This is the front of a panning sewer camera; it holds the window and the lamps' lenses and closes the barrel. Depths count forward from the barrel's front, which lies 29 mm ahead of the pan axis. The barrel is 76 mm across with flats 50 mm apart. It has M2.5 threads at (±28.5, ±20) and an O-ring on an oblong line 65.4 x 44.4 mm. The zoom lens is 22 mm wide and reaches 5 mm forward. The window is a 26 x 3 mm sapphire disc. Six 8 mm lamp lenses stand at (±19, ±14.5) and (±26, 0), over an oblong lamp board 60.4 x 39.4 x 1.6 mm. As it pans, the camera passes a wall 62 mm from the axis, between cheeks 51 mm apart. It must stay tight under 2 m of water, and with the air inside at up to 0.5 bar above the outside: it is filled to 0.3 bar, and a valve relieves it at 0.5. One hundred a year.

I turn the front as part of a sphere of 50 mm radius centred on the pan axis. It then stays at least 12 mm from the wall at every angle, and knocks glance off it. Flats 50 mm apart clear the cheeks by 0.5 mm a side.

The window goes in from behind, is glued against a ledge and lies from 6 to 9 mm, just ahead of the zoom lens. At 2 m depth the water presses on it with less than 11 N. The air inside presses it onto its ledge with up to 27 N, and pushes each lamp lens outward, against its glue, with less than 3 N. In front of it the opening widens from 22 to 38 mm, so the rim stays out of the picture.

Behind, a pocket takes the lamp board flush, with a deeper one for its LEDs. It ends inside the O-ring's line and leaves flat metal for the seal. Each lamp lens is glued on a small ledge in its own 8.2 mm hole. The four screw heads sit in counterbores with their seats at 2 mm, so that they lie just inside the sphere; with the seats at 3.5 mm, each head's outer edge would stand nearly 1 mm proud of it, where a knock can catch it. The screws are M2.5 x 6, and reach 4 mm into the barrel. Anodised 6061 is light, which helps the pan motor.

CAD program (FreeCAD, mm):

```python
"""Camera face."""

import math
import FreeCAD as App
import Part
from FreeCAD import Vector

SIDES = (1, -1)
CLEARANCE = {2: 2.4, 2.5: 2.9, 3: 3.4, 4: 4.5, 5: 5.5, 6: 6.6}
BOARD_T = 1.6
CAMERA_R = 38
CAMERA_FLAT = 25
BARREL_FRONT = -29
FACE_SPHERE = 50
LAMP_BOARD_R = 19.7
STADIUM = 21
CAMERA_SPOTS = [(s * 28.5, t * 20) for s in SIDES for t in SIDES]
FACE_SEAT = 2  # keeps the screw heads inside the sphere
LED_SPOTS, LED_LENS_D = [(s * x, z) for s in SIDES for x, z in ((19, 14.5), (26, 0), (19, -14.5))], 8
EYE_R, EYE_MOUTH_R, WINDOW_D, WINDOW_Z, WINDOW_T, LED_ROOM = 11, 19, 26, 6, 3, 4


def at_z(spots, z):
    return [Vector(x, y, z) for x, y in spots]


def hole(points, upper_d, upper_room, lower_d, depth):
    """The room that stepped holes take: the wide part goes up from the points, the narrow part down."""
    tools = []
    for p in points:
        upper = Part.makeCylinder(upper_d / 2, upper_room, p)
        lower = Part.makeCylinder(lower_d / 2, depth, p - Vector(0, 0, depth))
        tools.append(upper.fuse(lower))
    return tools


def counterbore(points, d, depth, head_d, head_room):
    """A hole for a screw of size d, whose head seats at the points."""
    return hole(points, head_d, head_room, CLEARANCE[d], depth)


def stadium(radius, height):
    x = STADIUM / 2
    a, b = Vector(-x, -radius, 0), Vector(x, -radius, 0)
    c, d = Vector(x, radius, 0), Vector(-x, radius, 0)
    wire = Part.Wire([
        Part.LineSegment(a, b).toShape(),
        Part.Arc(b, Vector(x + radius, 0, 0), c).toShape(),
        Part.LineSegment(c, d).toShape(),
        Part.Arc(d, Vector(-x - radius, 0, 0), a).toShape(),
    ])
    return Part.Face(wire).extrude(Vector(0, 0, height))


def on_sphere(r):
    """The point of the front sphere at radius r."""
    return Vector(0, r, math.sqrt(FACE_SPHERE**2 - r**2) + BARREL_FRONT)


# Turned body
rim, mouth = on_sphere(CAMERA_R), on_sphere(EYE_MOUTH_R)
inside = Part.makePolygon([
    mouth,
    Vector(0, EYE_R, WINDOW_Z + WINDOW_T + 1),
    Vector(0, EYE_R, WINDOW_Z + WINDOW_T),
    Vector(0, WINDOW_D / 2 + 0.1, WINDOW_Z + WINDOW_T),
    Vector(0, WINDOW_D / 2 + 0.1, 0),
    Vector(0, CAMERA_R, 0),
    rim,
])
front = Part.Arc(rim, on_sphere((CAMERA_R + EYE_MOUTH_R) / 2), mouth).toShape()
section = Part.Face(Part.Wire(inside.Edges + [front]))
face = section.revolve(Vector(0, 0, 0), Vector(0, 0, 1), 360)

# Camera flats
face = face.common(Part.makeBox(3 * CAMERA_R, 2 * CAMERA_FLAT, 8 * CAMERA_R,
                                Vector(-1.5 * CAMERA_R, -CAMERA_FLAT, -4 * CAMERA_R)))

# Room for the lamp board and its LEDs
face = face.cut(stadium(LAMP_BOARD_R + 0.2, BOARD_T))
face = face.cut(stadium(LAMP_BOARD_R - 0.7, LED_ROOM))

for tool in hole(at_z(LED_SPOTS, WINDOW_Z), LED_LENS_D + 0.2, FACE_SPHERE / 2, LED_LENS_D - 1, WINDOW_Z - LED_ROOM):
    face = face.cut(tool)
for tool in counterbore(at_z(CAMERA_SPOTS, FACE_SEAT), 2.5, FACE_SEAT, 5, FACE_SPHERE / 2):
    face = face.cut(tool)

result = face
Part.show(result)
```
